- Moves the water through a pool robot's filter: at least 14 m³/h at about 2 kPa, upward.
- Datum: end of the motor shaft, Z up, mm.
- Shaft: 6 across with one flat 2.4 from its axis, from Z -20 to 0; below that it is 8 across. M3 thread in its end, 10 deep.
- Turns anticlockwise seen from above, 2,800 rpm; 0.2 N m, 0.5 peak.
- Duct: starts at Z -13, at least 76.5 across. Fixed vanes begin at Z +14.
- Fixed bosses below reach Z -24.
- Pool water with fine sand, 6 to 40 °C.
- Must come off for service. 20,000 a year.

Much flow at little head calls for an axial wheel. Three left-hand blades, 72 mm across, leave about 2.5 mm to the duct, so sand passes and small errors in the duct do no harm.

The lead is 56 mm a turn. At 2,800 rpm that would move about 37 m³/h without slip, which leaves a wide margin for losses; the real flow has to be measured.

Each blade covers 96°, so the three cover 288° and do not overlap seen from above. The mould can then open straight, with its parting along the blades. A hub that is widest at mid-height, and 0.3 mm a side narrower at its ends, would prevent it: under the blades' high ends it would be up to 0.17 mm a side narrower and trap the mould's lower half, and above their low ends 0.09 mm would trap the upper half. So the hub is an even 14 mm across from Z -12 to +6, the blades' height, and tapers only beyond that. The even part has no draft; the plastic shrinks away from the steel round it, which is polished in the direction of opening. Glass-filled polypropylene keeps the blades stiff and takes up little water.

The hub is 14 mm across. Its flatted bore narrows from 6.4 mm to 6.05 mm at the shaft's end, where it fits closely. An M3 screw, sunk in the hub, clamps a 3 mm web onto the shaft's end and lets the wheel come off.

The model, in build123d:

```python
"""Impeller. Three left-hand blades: turning anticlockwise, seen from above, it throws the water up.
z = 0 is the hub's foot, 19.5 mm below the shaft's end; IMPELLER_Z and PUMP_END_Z are the heights of these two in the robot."""

from math import radians, tan
from build123d import *

DRAFT = 0.6
PUMP_END_D = 6
PUMP_FLAT = 2.4
PUMP_END_Z = 216
IMPELLER_Z, IMPELLER_D, HUB_D, BLADE_ARC, BLADE_LEAD, BLADE_Z, BLADE_T = 196.5, 72, 14, 96, 56, 9, 2.6
CUT = Mode.SUBTRACT


def outline(*points, r=0):
    with BuildSketch() as shape:
        Polygon(*points, align=None)
        if r:
            fillet(shape.vertices(), r)
    return shape.sketch


def rectangle(u, v, r=0):
    """Spans are (from, to), or one number for plus and minus."""
    (u0, u1), (v0, v1) = (sorted(s) if isinstance(s, tuple) else (-s, s) for s in (u, v))
    return outline((u0, v0), (u1, v0), (u1, v1), (u0, v1), r=r)


def pulled(sketch, start, end, on=Plane.XY, draft=DRAFT, mode=Mode.ADD):
    """Extrudes a sketch from start to end; the draft narrows it toward end."""
    body = extrude(sketch, abs(end - start), dir=(0, 0, 1), taper=draft, mode=Mode.PRIVATE)
    add(on.offset(start).location * (body if end > start else body.mirror(Plane.XY)), mode=mode)


def revolved(profile, on=Plane.XY, mode=Mode.ADD):
    """Revolves a sketch, or a list of (radius, height), about the plane's normal."""
    section = Plane.XZ.location * (outline(*profile) if isinstance(profile, list) else profile)
    add(on.location * revolve(section, Axis.Z, mode=Mode.PRIVATE), mode=mode)


def boss(d, start, end, at=(0, 0), on=Plane.XY, draft=DRAFT, bore=0, mode=Mode.ADD):
    """A round boss, d across at start. With a bore it is a tube, drafted inside too."""
    lean = abs(end - start) * tan(radians(draft))
    profile = [(bore / 2, start), (d / 2, start), (d / 2 - lean, end), (bore and bore / 2 + lean, end)]
    revolved(profile, Plane(on.from_local_coords(at), on.x_dir, on.z_dir), mode)


def hole(d, start, end, at=(0, 0), on=Plane.XY, draft=0):
    boss(d, start, end, at, on, draft, mode=CUT)


def flatted(d, flat):
    """A shaft's section with one flat, flat from its axis."""
    with BuildSketch() as shape:
        Circle(d / 2)
        with Locations((flat + d / 2, 0)):
            Rectangle(d, d, mode=CUT)
    return shape.sketch


def blade_sections(inner, outer, under, over, arc=BLADE_ARC, count=7):
    """Upright rectangles along a blade's helix, from under to over its middle."""
    turns = [arc * (k / (count - 1) - 0.5) for k in range(count)]
    return [Rot(0, 0, a) * Plane.XZ.location * rectangle((inner, outer), (z - under, z + over)) for a in turns for z in [BLADE_Z + BLADE_LEAD * (BLADE_ARC / 2 - a) / 360]]


HUB_H, HUB_SEAT = 29, PUMP_END_Z - IMPELLER_Z
HUB_EVEN = (7.5, 25.5)  # no taper over the blades' height: the mould parts along them, and a taper would trap it

with BuildPart() as impeller:
    revolved([(0, 0), (HUB_D / 2 - 0.3, 0), *((HUB_D / 2, z) for z in HUB_EVEN), (HUB_D / 2 - 0.3, HUB_H), (0, HUB_H)])
    blade = loft(blade_sections(HUB_D / 2 - 1.5, IMPELLER_D / 2, BLADE_T / 2, BLADE_T / 2), mode=Mode.PRIVATE)
    with PolarLocations(0, 3):
        add(blade)
    pulled(flatted(PUMP_END_D + 0.42, PUMP_FLAT + 0.21), 0, HUB_SEAT, draft=0.55, mode=CUT)
    hole(3.4, HUB_SEAT, HUB_H)
    hole(7, HUB_H, HUB_SEAT + 3, draft=DRAFT)

result = impeller.part
```
